Two planetary stages roll inside this fixed ring gear, which is also the gearbox's outer wall. It needs 108 internal teeth of module 0.4 and 20°. From its front face, three 48-tooth planets run at 33.4 to 39.8 mm, 12 mm off the axis, and three 40-tooth planets at 16.6 to 27 mm, 13.5 mm off; all their tips reach a radius of 21.88 mm. In front it meets a flange with a spigot 44.97 × 1.2 mm, four M4 screws reaching 5.4 mm in, on a 51 mm circle at 45°, and two 3 mm m6 dowels at 0° and 180°, 6 mm deep. Behind, an adapter's 54 mm bore runs from 36 mm to its floor at 41.7, with four M3 screws reaching 6.4 mm in, on a 49 mm circle at 45°, and one such dowel at 0°. Stall torque is 45 N·m. Stay within 57 mm diameter, the flange's width; 20,000 a year.

Both stages use the same tooth count, so I broach one set of teeth from end to end: one tool, and both stages on one axis. The ring is turned from 42CrMo4 hollow bar, already quenched and tempered, and nitrided after cutting. That hardens the flanks without a quench that would move teeth and dowel holes.

The flanks run 0.05 mm past the planets' tips and end in a full round, which gives 0.15 mm of root clearance. Outside, 56.6 mm leaves 0.8 mm beyond the M4 threads and about 1.5 mm between them and the tooth roots.

The front recess is 0.15 mm deeper than the spigot, so the faces meet first. A turned-down tail centres the adapter. The shoulder in front of it stops 0.1 mm short, so the tail's end bears on the adapter's floor. Dowel holes of 2.98 mm grip the dowels, which carry the torque without relying on screw friction.

The part in CadQuery (millimetres):

```python
"""Ring housing."""

import math
import cadquery as cq

LEAD, EDGE = 0.3, 0.2  # lead-in chamfer of seats and spigots; broken edges
PLAY = 0.03  # comes off a spigot's diameter
SEAT_PRESS = 0.02
M4 = 4
M4_PITCH = 0.7
M3 = 3
M3_PITCH = 0.5
FLANGE_L = 15
PILOT_H = 2.5
RING_D, RING_L = 56.6, 36
BOLT_CIRCLE = 51
RING_THREAD_DEPTH, RING_DRILL_DEPTH = 8, 10.5
SPIGOT_D, SPIGOT_H, SPIGOT_GAP = 45, 1.2, 0.15  # of the flange, in the ring
TAIL_D, SEAM = 54, 0.1  # the ring's turned-down tail centres the adapter's skirt, and bears on its floor
TAIL_CIRCLE = 49
DOWEL_D, DOWEL_L, DOWEL_OUT, DOWEL_ROOM, REAM_STOCK = 3, 10, 4, 0.5, 0.2
JOURNAL_D = 17
SEAL_D = 35
SEAL_W = 5
FIXED_BEARING = dict(bore=JOURNAL_D, inner=22.8, outer=SEAL_D, width=10, ball=4.8)  # 6003
FLOATING_BEARING = dict(bore=JOURNAL_D, inner=21.2, outer=30, width=7, ball=3.5)  # 6903
BORE_CLIP_T = 1.5
SPACER_L = 4
BORE_CLIP_X = SEAL_W - PILOT_H
BEARING_1_X = BORE_CLIP_X + BORE_CLIP_T
SPACER_X = BEARING_1_X + FIXED_BEARING["width"]
BEARING_2_X = SPACER_X + SPACER_L
SHOULDER_X = BEARING_2_X + FLOATING_BEARING["width"]
SHOULDER_H = 0.3
MODULE, PRESSURE_ANGLE, BACKLASH = 0.4, 20, 0.03
RING_TEETH, RING_SHIFT, RING_BORE = 108, -0.3, 42.3
RING_TIP_ROOM = 0.05  # the ring's flanks run on so far past the planets' tips, which keeps those off the rounded roots
PLANET_1 = dict(teeth=48, shift=-0.3, width=6.4, bore=10)
PLANET_2 = dict(teeth=40, shift=-0.05, width=10.4, bore=12)
PIN_HEAD_H = 1
PLANET_PLAY = 0.1
WASHER_T = 0.3
DISC_T = 0.3
FLOAT = 0.2  # in each of three gaps along the gear train; 0.2 to 1.4 in all at the limits of size, so it needs no shim
CARRIER_2_T = 6
CARRIER_2_X = SHOULDER_X + SHOULDER_H
CARRIER_1_T = 4
RACE_1_L, RACE_2_L = [gear["width"] + 2 * WASHER_T + PLANET_PLAY for gear in (PLANET_1, PLANET_2)]
CARRIER_2_END = CARRIER_2_X + CARRIER_2_T
DISC_1_X = CARRIER_2_END + RACE_2_L + PIN_HEAD_H + FLOAT
CARRIER_1_X = DISC_1_X + DISC_T + FLOAT
CARRIER_1_END = CARRIER_1_X + CARRIER_1_T
DISC_2_X = CARRIER_1_END + RACE_1_L + PIN_HEAD_H + FLOAT
RING_END_X = DISC_2_X + DISC_T


def polar(r, angle):
    return r * math.cos(math.radians(angle)), r * math.sin(math.radians(angle))


def circle_of(diameter, count, start=0):
    return [polar(diameter / 2, start + 360 * k / count) for k in range(count)]


def lean(depth, angle):
    return depth * math.tan(math.radians(angle))


BOLT_HOLES, FLANGE_DOWELS = circle_of(BOLT_CIRCLE, 4, 45), circle_of(BOLT_CIRCLE, 2)
TAIL_HOLES, TAIL_DOWEL = circle_of(TAIL_CIRCLE, 4, 45), polar(TAIL_CIRCLE / 2, 0)


def turned(points):
    """A turned solid, from the (radius, z) points of half its section."""
    return cq.Workplane("XZ").polyline(points).close().revolve(360, (0, 0, 0), (0, 1, 0))


def hole(diameter, z0, z1, chamfer=0.0, point=0):
    """A hole from its mouth at z0 to z1, with a lead-in, and the cone of a drill with that point angle."""
    way, r = math.copysign(1, z1 - z0), diameter / 2
    mouth = [(r + chamfer, z0), (r, z0 + way * chamfer)] if chamfer else [(r, z0)]
    tip = z1 + way * lean(r, 90 - point / 2) if point else z1
    return turned([(0, z0), *mouth, (r, z1), (0, tip)])


def dowel_hole(diameter, z0, way, depth):
    """Blind; reamed past the end of a dowel that goes so deep, and drilled past the reamer."""
    reamed = z0 + way * (depth + DOWEL_ROOM)
    drilled = hole(DOWEL_D - REAM_STOCK, z0, reamed + way * DOWEL_ROOM, point=140)
    return hole(diameter, z0, reamed, EDGE).union(drilled)


def spigot(diameter, z0, z1):
    """The turned outline of a spigot that stands from z0 to z1, from its end to its root."""
    r, way = diameter / 2, math.copysign(1, z1 - z0)
    return [(r - LEAD, z1), (r, z1 - way * LEAD), (r, z0)]


def tip_radius(gear):
    return MODULE * (gear["teeth"] / 2 + 1 + gear["shift"])


def flank(gear, thinning, inner, outer, steps=4):
    """Points (radius, degrees from the tooth's middle) up one flank."""
    alpha = math.radians(PRESSURE_ANGLE)
    pitch = MODULE * gear["teeth"] / 2
    base = pitch * math.cos(alpha)
    thickness = MODULE * (math.pi / 2 + 2 * gear["shift"] * math.tan(alpha)) - thinning
    involute = lambda a: math.tan(a) - a
    radii = [inner + (outer - inner) * k / steps for k in range(steps + 1)]
    return [(r, math.degrees(thickness / 2 / pitch + involute(alpha) - involute(math.acos(min(base / r, 1))))) for r in radii]


def toothed(gear, side, crown=0):
    """The outline of a wheel whose teeth have that flank, one tooth on +x; crown rounds their tips so far beyond it."""
    (root, foot), (tip, land), pitch = side[0], side[-1], 360 / gear["teeth"]
    outline = cq.Workplane("XY").moveTo(*polar(root, -foot))
    for middle in [k * pitch for k in range(gear["teeth"])]:
        outline = (
            outline
            .spline([polar(r, middle - a) for r, a in side[1:]], includeCurrent=True)
            .threePointArc(polar(tip + crown, middle), polar(tip, middle + land))
            .spline([polar(r, middle + a) for r, a in side[-2::-1]], includeCurrent=True)
            .threePointArc(polar(root, middle + pitch / 2), polar(root, middle + pitch - foot))
        )
    return outline.close()


RING = dict(teeth=RING_TEETH, shift=RING_SHIFT)
RING_GAP, RING_ROOT = flank(RING, -BACKLASH, RING_BORE / 2, tip_radius(RING) + RING_TIP_ROOM, 3), MODULE / 4  # each gap ends in one full round, so deep
RING_RECESS, RING_END = SPIGOT_H + SPIGOT_GAP, RING_END_X - FLANGE_L
RING_OUTLINE = [
    (RING_D / 2 - EDGE, 0), (RING_D / 2, EDGE), (RING_D / 2, RING_L - SEAM - EDGE), (RING_D / 2 - EDGE, RING_L - SEAM),
    *spigot(TAIL_D - PLAY, RING_L - SEAM, RING_END)[::-1]]

ring = turned([(0, 0), *RING_OUTLINE, (0, RING_END)])
ring = ring.cut(hole(SPIGOT_D, 0, RING_RECESS, EDGE))
for face, way, screws, thread, pitch, dowels in (
    (0, 1, BOLT_HOLES, M4, M4_PITCH, FLANGE_DOWELS),
    (RING_END, -1, TAIL_HOLES, M3, M3_PITCH, [TAIL_DOWEL]),
):
    threaded = hole(thread, face, face + way * RING_THREAD_DEPTH)
    drilled = hole(thread - pitch, face, face + way * RING_DRILL_DEPTH, point=140)
    for x, y in screws:
        ring = ring.cut(threaded.translate((x, y, 0))).cut(drilled.translate((x, y, 0)))
    for x, y in dowels:
        ring = ring.cut(dowel_hole(DOWEL_D - SEAT_PRESS, face, way, DOWEL_L - DOWEL_OUT).translate((x, y, 0)))
ring = ring.cut(toothed(RING, RING_GAP, RING_ROOT).extrude(RING_END))

result = ring
```
